Two rods from a robot's calf move its foot through this part, which also carries the rear bearing of the ankle's roll axis. Datum: the roll axis (x, forward), under the ankle's pitch axis; z up, in mm.

- Rod joints at x = −46, z = 33. Their inner faces are 18.5 either side of the middle, each held by an M5 × 25 screw through a ball 16 wide.
- Roll bearing 10 × 22 × 6, with its front face at x = −40, pressed in.
- Stands on the foot plate's flat top at z = −24. Countersunk M4 × 14 screws come from below through 7 of plate.
- In front, the ankle's cross piece rolls with a 12.04 radius about the roll axis.
- With the toes 50° up, the rods together push or pull 0.88 kN fore and aft; with the toes 20° down, 1.4 kN up or down.
- 400 a year.

The fore-and-aft push acts 57 mm above the foot plate, so it tips the block with 880 × 0.057 = 50 N m. Screws under the post alone would sit 6 mm from its rear edge and take about 4 kN each. A base therefore reaches forward to x = −14, under the cross piece, with a second row 27 mm ahead of the first. Now no screw sees more than about 0.9 kN. The base's top at z = −12.5 clears the cross by 0.46 mm.

The post is 12 mm thick and 37 mm wide, so the rod joints seat directly on its flanks. It is milled from 7075. It is weakest beside the bearing, where about 16 mm of width is left. Counting only 9 mm of its depth, the stress is about 140 MPa.

The bearing is pressed into a 21.99 mm bore, 6 mm deep, against a shoulder with a 19 mm hole. Four pockets, 3 mm deep, lighten the back and leave ribs round the bearing.

CAD program (build123d, mm):

```python
"""Heel block. A post on a base that reaches forward under the ankle cross, so that two rows of screws take the rods' push."""

import math
from dataclasses import dataclass
from build123d import *

SOLE_Z = -37
HEEL_X, HEEL_Z, ROD_Y = -46, 33, 26.5
HEEL_BALL_W = 16
LIGHT_PRESS = 0.01  # of the thin bearings, which keep their play
LEAD = 0.4  # lead-in chamfers
PITCH = {2: 0.4, 3: 0.5, 4: 0.7, 5: 0.8}
BUTTON = "ISO7380"
SUNK = "ISO10642"
TAPPING = "TAPPING"
ANKLE_BEARING = (10, 22, 6)
TOE_BLOCK_X, HEEL_BLOCK_X, HEEL_BASE = (33, 43), (-52, -40), (-14, -12.5)  # the last is the front and the top of the heel block's base
FOOT_KEEL = -24
SOLE_T = 6
CUT = Mode.SUBTRACT
WAYS = {"+x": (1, 0, 0), "-x": (-1, 0, 0), "+y": (0, 1, 0), "-y": (0, -1, 0), "+z": (0, 0, 1), "-z": (0, 0, -1)}


def at(x, y, z, up="+z", toward=None):
    """A place whose z points up and whose x points toward."""
    return Plane((x, y, z), x_dir=WAYS[toward or ("+y" if up[1] == "x" else "+x")], z_dir=WAYS[up]).location


def on(up, level, spots):
    """Places on the face that looks up at that level; spots are the other two coordinates in the order x, y, z."""
    k = "xyz".index(up[1])
    return [at(*spot[:k], level, *spot[k:], up) for spot in spots]


def polar(r, angle, centre=(0, 0)):
    return centre[0] + r * math.cos(math.radians(angle)), centre[1] + r * math.sin(math.radians(angle))


def outline(*corners):
    """A sketch through corners (u, v) or (u, v, radius)."""
    points = [c[:2] for c in corners]
    anticlockwise = sum(a[0] * b[1] - b[0] * a[1] for a, b in zip(points, points[1:] + points[:1])) > 0
    with BuildSketch(mode=Mode.PRIVATE) as sketch:
        Polygon(*(points if anticlockwise else points[::-1]), align=None)
        for u, v, radius in (c for c in corners if len(c) == 3 and c[2]):
            fillet(sketch.vertices().sort_by_distance((u, v, 0))[0], radius)
    return sketch.sketch


def rect(u0, u1, v0, v1, r=0):
    return outline((u0, v0, r), (u1, v0, r), (u1, v1, r), (u0, v1, r))


def disc(d, u=0, v=0):
    with BuildSketch(mode=Mode.PRIVATE) as sketch:
        with Locations((u, v)):
            Circle(d / 2)
    return sketch.sketch


def belt(*circles):
    """A sketch drawn taut round circles (u, v, radius), listed anticlockwise."""
    pairs = list(zip(circles, circles[1:] + circles[:1]))
    normals = [math.degrees(math.atan2(b[1] - a[1], b[0] - a[0]) - math.acos((a[2] - b[2]) / math.dist(a[:2], b[:2]))) for a, b in pairs]
    with BuildSketch(mode=Mode.PRIVATE) as sketch:
        with BuildLine():
            for k, (a, b) in enumerate(pairs):
                if a[2]:
                    CenterArc(a[:2], a[2], normals[k - 1], (normals[k] - normals[k - 1]) % 360)
                Line(polar(a[2], normals[k], a), polar(b[2], normals[k], b))
        make_face()
    return sketch.sketch


def pad(sketch, axis, start, end, mode=Mode.ADD):
    """Extrudes a sketch along x (drawn in y, z), y (drawn in x, z) or z (drawn in x, y)."""
    way = Vector(WAYS["+" + axis])
    plane = {"x": Plane.YZ, "y": Plane.XZ, "z": Plane.XY}[axis]
    extrude(Pos(way * min(start, end)) * (plane * sketch), abs(end - start), dir=way, mode=mode)


def chamfered(profile):
    """Corners (diameter, z) or (diameter, z, chamfer) of a turned section, as points (radius, z)."""
    points, plain = [], [Vector(p[0] / 2, p[1]) for p in profile]
    for k, p in enumerate(profile):
        sides = [plain[k] + (plain[j % len(plain)] - plain[k]).normalized() * p[2] for j in (k - 1, k + 1)] if len(p) == 3 else [plain[k]]
        points += [(s.X, s.Y) for s in sides]
    return points


def spun(profile):
    with BuildPart(mode=Mode.PRIVATE) as part:
        revolve(Plane.XZ * outline(*chamfered(profile)), Axis.Z)
    return part.part


def turn(profile, places=(Location(),), mode=Mode.ADD):
    """Revolves a section about the z of each place."""
    solid = spun(profile)
    with Locations(*places):
        add(solid, mode=mode)


def holes(places, d, depth):
    with Locations(*places):
        Cylinder(d / 2, depth, align=(Align.CENTER, Align.CENTER, Align.MAX), mode=CUT)


def bore(places, d, depth, lead=LEAD):
    """Seats with a lead-in."""
    turn([(0, 0), (d + 2 * lead, 0), (d, -lead), (d, -depth), (0, -depth)], places, CUT)


@dataclass
class Screws:
    """A set of like screws. Each place is the seat of a head; grip is the way from there to the tapped piece."""

    kind: str
    d: float
    length: float
    grip: float
    places: list

    @property
    def size(self):
        return f"{'' if self.kind == TAPPING else 'M'}{self.d}x{self.length}"


def tapped(screws, through=0):
    """Tapped holes, blind with run-out and drill point, or through a wall of that thickness."""
    d, pitch, places = screws.d, PITCH[screws.d], [p * Pos(0, 0, -screws.grip) for p in screws.places]
    if through:
        return holes(places, d, through)
    thread = screws.length - screws.grip + 1.6 * pitch
    core, drilled = d - pitch, thread + 1.6 * pitch
    turn([(0, 0), (d, 0), (d, -thread), (core, -thread), (core, -drilled), (0, -drilled - core / 2 * math.tan(math.radians(20)))], places, CUT)


def both(spots, k=1):
    """The spots and their mirror images in coordinate k."""
    return [tuple(-v if i == k and side < 0 else v for i, v in enumerate(spot)) for side in (1, -1) for spot in spots]


def flanks(level, spots):
    return on("+y", level, spots) + on("-y", -level, spots)


HEEL_SCREWS = Screws(BUTTON, 5, 25, HEEL_BALL_W, flanks(ROD_Y + HEEL_BALL_W / 2, [(HEEL_X, HEEL_Z)]))
FOOT_BOTTOM = SOLE_Z + SOLE_T
TOE_BLOCK_SCREWS, HEEL_BLOCK_SCREWS = (Screws(SUNK, 4, 14, FOOT_KEEL - FOOT_BOTTOM, on("-z", FOOT_BOTTOM, both([(x, 14) for x in rows])))
                                       for rows in ([sum(TOE_BLOCK_X) / 2], [HEEL_X, HEEL_BASE[0] - 5]))

half = ROD_Y - HEEL_BALL_W / 2
with BuildPart() as block:
    pad(belt((HEEL_X, HEEL_Z, 6), (HEEL_BLOCK_X[0], FOOT_KEEL, 0), (HEEL_BLOCK_X[1], FOOT_KEEL, 0)), "y", -half, half)
    pad(rect(HEEL_BLOCK_X[1], HEEL_BASE[0], FOOT_KEEL, HEEL_BASE[1]), "y", -half, half)
    bore([at(HEEL_BLOCK_X[1], 0, 0, "+x")], ANKLE_BEARING[1] - LIGHT_PRESS, ANKLE_BEARING[2])
    pad(disc(ANKLE_BEARING[1] - 3), "x", *HEEL_BLOCK_X, CUT)
    for y, z in both([(1, 1), (1, -1)], 0):  # pockets between the ribs round the bearing
        pad(outline((2 * y, 19 * z, 2.1), (2 * y, 14 * z, 2.1), (10 * y, 11 * z, 8), (15.5 * y, 1 * z, 2.1), (15.5 * y, 19 * z, 2.1)), "x", HEEL_BLOCK_X[0], HEEL_BLOCK_X[0] + 3, CUT)
    tapped(HEEL_BLOCK_SCREWS)
    tapped(HEEL_SCREWS)

result = block.part
```
